Each corner of our toy quadcopter needs a bracket that joins motor, rotor bearings and arm. Origin: the rotor axis at the bracket's underside, x outward, z up.

- Two flanged bushes, 3.5 mm outside and 2.5 mm under the flange, seated at z = 0 and z = 19.5.
- Motor, 8.5 x 20 mm, axis at x = -12.6, front face down at z = 1. It goes in from above with a 4.6 mm pinion fitted. Its leads leave at the top and must get below the arm with their 4.3 x 3.2 mm plug on.
- Arm, 3 mm square tube along x, axis at z = 9, end at x = -27.
- Gear cover, from below: two 1.4 x 6 screws at x = -12.6, y = ±6.7, two 1 mm pegs 12.7 mm from the origin at ±120 degrees, and a hook over a 2 mm edge at x = 13.3.

Landing puts 5 N up on the rotor axis. Damp storage must not loosen the motor. 400,000 a year.

Gear centres matter most here, so one moulding carries both the bearing tower and the motor sleeve, 12.6 mm apart. PA6 is tough enough for snap clips and press fits, but it swells in damp. A plain tight bore could lose its grip, so the sleeve holds the can on three ribs, 0.15 mm tight on the diameter, and springs between them.

The sleeve covers 13 mm of the can. Two fingers reach on up and hook 0.4 mm over its rim. The pinion passes a 5.2 mm hole in the floor.

The arm presses 9 mm into a square socket, 0.06 mm tight, which also keeps the rotor upright. Between socket and sleeve a well about 4 mm wide lets the plug drop through. A web joins tower and sleeve, and three spokes tie the tower to a thin hoop, which leaves the deck open over the gear.

One slide cores the arm socket. Tapered steel wedges coming up through the floor form the undersides of the clips, so these need no slide.

CAD program (build123d, mm):

```python
"""Motor mount. Its underside lies at z = 23 here, not at 0 as in the brief."""

import math
from build123d import *

ARM_Z = 32  # axis of the arms
DECK_Z = 23  # underside of the motor mounts
DRAFT, FINE_DRAFT = 1, 0.7
SHUT_DRAFT = 3  # where the halves of a mould shut on each other
WALL = 1
LEAD_IN = 0.3
BUSH_PRESS = 0.06
MOTOR_PRESS = 0.15
POD_PRESS = 0.06
PLAY, SLIP = 0.1, 0.2  # clearance of mouldings: on one side; on a diameter
POD_SCREW = dict(d=1.4, length=6, head=2.7, high=1.15, pilot=1.1, clear=1.7)
MODULE = 0.4
PINION_TEETH = 9
WHEEL_TEETH = 54
CENTRES = MODULE * (PINION_TEETH + WHEEL_TEETH) / 2
BUSH_D = 3.5
BUSH_L = 3
BUSH_FLANGE_T = 0.5
MOTOR_D = 8.5
MOTOR_L = 20
CAGE_R, TAIL_R, HOOP_W, HOOP_H, PLATE_END = 13.3, 4, 1.2, 2, -6
SPOKES, SPOKE_T, SPOKE_RISE = 3, 1.2, 7
TOWER_D, TOWER_TOP, TOWER_BORE = 5.8, 42.5, 2.9
SLEEVE_D, SLEEVE_TOP, PINION_HOLE = 11, 37, 5.2
SLEEVE_PLAY, GRIP_RIBS, GRIP_RIB_ARC = 0.1, 3, 12  # the sleeve springs between its ribs, and keeps its grip as the nylon swells
CLIP_W, CLIP_CATCH, CLIP_H, CLIP_GAP = 2, 0.4, 1.3, 0.15  # two tapered fingers hook over the motor's rim; CLIP_W is at the barb
MOUTH_X, ARM_SEAT, BLOCK_W, BLOCK_WALL = -36, 9, 6.6, 1.2
BLOCK_ROOF, RAMP_L, RAMP_FALL, BLOCK_EDGE = 2, 5, 1.1, 0.6  # the block's top slopes down to its mouth
WELL_W, KEEL_X = 4.2, -19  # the motor's plug passes down this well
POD_SCREW_Y, POD_BOSS_D, POD_BOSS_H = 6.7, 3.4, 4.5
PEG_AT = 12.7
PEG_D = 1
PEG_BOSS_D = 2.6
ARM_W = 3
SOCKET_MOUTH = 3.7


def lean(height, angle=DRAFT):
    return abs(height) * math.tan(math.radians(angle))


def polar(r, angle):
    return r * math.cos(math.radians(angle)), r * math.sin(math.radians(angle))


def turned(*profile):
    """A solid of revolution about Z through (r, z) points."""
    with BuildPart() as body:
        with BuildSketch(Plane.XZ):
            Polygon(*profile, align=None)
        revolve(axis=Axis.Z)
    return body.part


def peg(d, z0, z1, draft=DRAFT, tip=0):
    """A round boss or pin, d across at z0, that narrows toward z1 and ends in a chamfer of tip."""
    r, way = d / 2 - lean(z1 - z0, draft), math.copysign(1, z1 - z0)
    end = [(r, z1 - way * tip), (r - tip, z1)] if tip else [(r, z1)]
    return turned((0, z0), (d / 2, z0), *end, (0, z1))


def bore(d, z0, z1, draft=0, mouth=LEAD_IN):
    """The room of a hole that is entered at z0, with its lead-in."""
    way = math.copysign(1, z1 - z0)
    return turned((0, z0), (d / 2 + mouth, z0), (d / 2, z0 + way * mouth), (d / 2 - lean(z1 - z0, draft), z1), (0, z1))


def pilot(screw, z0, z1):
    """The cored hole for a thread-forming screw, at its size half way down."""
    return bore(screw["pilot"] + lean(z1 - z0, FINE_DRAFT), z0, z1, FINE_DRAFT)


def drafted(plan, z0, z1, draft=DRAFT):
    """A sketch drawn from z0 to z1, narrowing on the way."""
    with BuildPart() as body:
        extrude(plan, amount=abs(z1 - z0), taper=draft)
        if z1 < z0:
            mirror(about=Plane.XY, mode=Mode.REPLACE)
    return body.part.moved(Pos(0, 0, z0))


def oblong(x0, x1, width, corner=0):
    with BuildSketch() as plan:
        with Locations(((x0 + x1) / 2, 0)):
            Rectangle(x1 - x0, width)
        if corner:
            fillet(plan.vertices(), corner)
    return plan.sketch


def bar(plan, z0, z1, edge, draft=DRAFT):
    """A drafted block whose two long edges at z1 are rounded."""
    with BuildPart() as block:
        add(drafted(plan, z0, z1, draft))
        fillet(block.edges().filter_by(Axis.X).group_by(Axis.Z)[-(z1 > z0)], edge)
    return block.part


def arm_socket(depth, tight=0):
    """The room of an arm's end, entered at the origin along +X: a lead-in, and a straight square seat that aligns the arm and stops it."""
    with BuildPart() as room:
        with BuildSketch(Plane.YZ):
            Rectangle(SOCKET_MOUTH, SOCKET_MOUTH)
        extrude(amount=2 * LEAD_IN, taper=45)
        extrude(room.faces().sort_by(Axis.X)[0], amount=WALL)
        with BuildSketch(Plane.YZ):
            Rectangle(ARM_W - tight, ARM_W - tight)
        extrude(amount=depth)
    return room.part


MOTOR_Z = DECK_Z + WALL
POD_SCREWS = [(-CENTRES, POD_SCREW_Y), (-CENTRES, -POD_SCREW_Y)]
PEGS = [polar(PEG_AT, side * 360 / SPOKES) for side in (1, -1)]
RIM_GAP_Z = MOTOR_Z + MOTOR_L + CLIP_GAP
BLOCK_Z = ARM_Z - ARM_W / 2 - BLOCK_WALL
SEAT_X = MOUTH_X + ARM_SEAT


def teardrop(inset):
    """The outline round main gear and pinion."""
    big, small = CAGE_R - inset, TAIL_R - inset
    angle = 90 + math.degrees(math.asin((big - small) / CENTRES))
    (ax, ay), (bx, by) = polar(big, angle), polar(small, angle)
    with BuildSketch() as plan:
        with BuildLine():
            ThreePointArc((ax, -ay), (big, 0), (ax, ay))
            Line((ax, ay), (bx - CENTRES, by))
            ThreePointArc((bx - CENTRES, by), (-small - CENTRES, 0), (bx - CENTRES, -by))
            Line((bx - CENTRES, -by), (ax, -ay))
        make_face()
    return plan.sketch


def under_block(width):
    """What lies under the arm socket and its sloping keel."""
    with BuildPart() as wedge:
        with BuildSketch(Plane.XZ):
            Polygon((2 * MOUTH_X, DECK_Z), (KEEL_X, DECK_Z), (SEAT_X, BLOCK_Z), (2 * MOUTH_X, BLOCK_Z), align=None)
        extrude(amount=width / 2, both=True)
    return wedge.part


def wire_well():
    return drafted(oblong(SEAT_X + WALL, -CENTRES - SLEEVE_D / 2 - PLAY, WELL_W, WALL / 2), SLEEVE_TOP, DECK_Z, FINE_DRAFT)


def motor_pocket():
    """The room of an 8.5 mm motor can: a drafted bore whose straight ribs grip it, each with a ramp at the mouth."""
    grip, mouth = (MOTOR_D - MOTOR_PRESS) / 2, MOTOR_D + SLEEVE_PLAY + 2 * lean(SLEEVE_TOP - MOTOR_Z, FINE_DRAFT)
    with BuildPart() as rib:
        with BuildSketch(Plane.XZ):
            Polygon((grip, MOTOR_Z), (MOTOR_D, MOTOR_Z), (MOTOR_D, SLEEVE_TOP), (mouth / 2 + PLAY, SLEEVE_TOP - LEAD_IN), (grip, SLEEVE_TOP - 1.5 * WALL), align=None)
        revolve(axis=Axis.Z, revolution_arc=GRIP_RIB_ARC)
    with BuildPart() as room:
        add(bore(mouth, SLEEVE_TOP, MOTOR_Z, FINE_DRAFT, LEAD_IN / 2))
        with PolarLocations(0, GRIP_RIBS, -GRIP_RIB_ARC / 2):
            add(rib.part, mode=Mode.SUBTRACT)
    return room.part


def clip_pair(*profile):
    """A ring of (r, z) points round the motor, cut down to a tapered band across it."""
    band = oblong(-SLEEVE_D, SLEEVE_D, CLIP_W + 2 * lean(RIM_GAP_Z - DECK_Z, SHUT_DRAFT))
    with BuildPart() as pair:
        add(turned(*profile))
        add(drafted(band, DECK_Z, RIM_GAP_Z + CLIP_H, SHUT_DRAFT).rotate(Axis.Z, 90), mode=Mode.INTERSECT)
    return pair.part.moved(Pos(-CENTRES, 0)).solids()


def motor_clips():
    tip, root, top = MOTOR_D / 2 - CLIP_CATCH, SLEEVE_TOP - WALL, RIM_GAP_Z + CLIP_H
    outside = lambda z: SLEEVE_D / 2 - lean(z - DECK_Z, FINE_DRAFT)
    return clip_pair((tip, root), (outside(root), root), (outside(top), top), (MOTOR_D / 2 + SLIP, top), (tip, RIM_GAP_Z + LEAD_IN))


def clip_windows():
    """The ways of the two steel wedges that form the clips' undersides; at the floor they open into the pinion's hole."""
    inner, outer, taper = MOTOR_D / 2 - CLIP_CATCH - PLAY, MOTOR_D / 2 + PLAY, lean(RIM_GAP_Z - DECK_Z, FINE_DRAFT)
    return clip_pair((PINION_HOLE / 2 - LEAD_IN, DECK_Z), (outer + taper, DECK_Z), (outer, RIM_GAP_Z), (inner, RIM_GAP_Z))


def mount_socket():
    return arm_socket(ARM_SEAT, POD_PRESS).moved(Pos(MOUTH_X, 0, ARM_Z))


roof, mouth = ARM_Z + ARM_W / 2 + BLOCK_ROOF, MOUTH_X - PLAY
with BuildPart() as block:
    add(bar(oblong(mouth, -CENTRES, BLOCK_W), DECK_Z, roof, BLOCK_EDGE, FINE_DRAFT))
    with BuildSketch(Plane.XZ):
        Polygon((mouth, roof - RAMP_FALL), (mouth + 2 * RAMP_L, roof + RAMP_FALL), (mouth, roof + RAMP_FALL), align=None)
    extrude(amount=BLOCK_W, both=True, mode=Mode.SUBTRACT)
    add(under_block(2 * BLOCK_W), mode=Mode.SUBTRACT)
    add(wire_well(), mode=Mode.SUBTRACT)
    add(mount_socket(), mode=Mode.SUBTRACT)
with BuildPart() as spoke:
    with BuildSketch(Plane.XZ):
        Polygon((0, DECK_Z), (PEG_AT, DECK_Z), (PEG_AT, DECK_Z + HOOP_H - LEAD_IN), (CAGE_R / 2, DECK_Z + HOOP_H + WALL), (0, DECK_Z + SPOKE_RISE + HOOP_H), align=None)
    extrude(amount=SPOKE_T, both=True)
    add(drafted(oblong(-WALL, CAGE_R, SPOKE_T), DECK_Z, SLEEVE_TOP, FINE_DRAFT), mode=Mode.INTERSECT)
with BuildPart() as mount:
    add(drafted(teardrop(0), DECK_Z, DECK_Z + HOOP_H))
    add(drafted(teardrop(HOOP_W), DECK_Z + HOOP_H, MOTOR_Z, 0), mode=Mode.SUBTRACT)
    with BuildSketch(Plane.XY.offset(DECK_Z)):  # open over the gear, a floor under the motor
        add(teardrop(HOOP_W))
        add(oblong(PLATE_END, 2 * CAGE_R, 4 * CAGE_R), mode=Mode.INTERSECT)
    extrude(amount=HOOP_H, mode=Mode.SUBTRACT)
    with PolarLocations(0, SPOKES):
        add(spoke.part)
    add(peg(TOWER_D, DECK_Z, TOWER_TOP, FINE_DRAFT))
    add(drafted(oblong(-CENTRES, 0, SPOKE_T), DECK_Z, SLEEVE_TOP - WALL, FINE_DRAFT))
    add(block.part)
    with Locations((-CENTRES, 0)):
        add(peg(SLEEVE_D, DECK_Z, SLEEVE_TOP, FINE_DRAFT))
    with Locations(*POD_SCREWS):
        add(peg(POD_BOSS_D, DECK_Z, DECK_Z + POD_BOSS_H))
        add(pilot(POD_SCREW, DECK_Z, DECK_Z + POD_BOSS_H), mode=Mode.SUBTRACT)
    with Locations(*PEGS):
        add(peg(PEG_BOSS_D, DECK_Z, DECK_Z + HOOP_H))
        add(bore(PEG_D + SLIP, DECK_Z, DECK_Z + HOOP_H, mouth=LEAD_IN / 2), mode=Mode.SUBTRACT)
    with Locations((-CENTRES, 0)):
        add(motor_pocket(), mode=Mode.SUBTRACT)
        add(peg(PINION_HOLE, MOTOR_Z, DECK_Z), mode=Mode.SUBTRACT)
    add(motor_clips())
    add(clip_windows(), mode=Mode.SUBTRACT)
    for mouth, way in ((DECK_Z, 1), (TOWER_TOP, -1)):  # bush seats, and the relief between them
        add(bore(BUSH_D - BUSH_PRESS, mouth, mouth + way * (BUSH_L - BUSH_FLANGE_T + 2 * PLAY), mouth=LEAD_IN / 2), mode=Mode.SUBTRACT)
        add(peg(TOWER_BORE, mouth, (DECK_Z + TOWER_TOP) / 2, FINE_DRAFT), mode=Mode.SUBTRACT)

result = mount.part
```
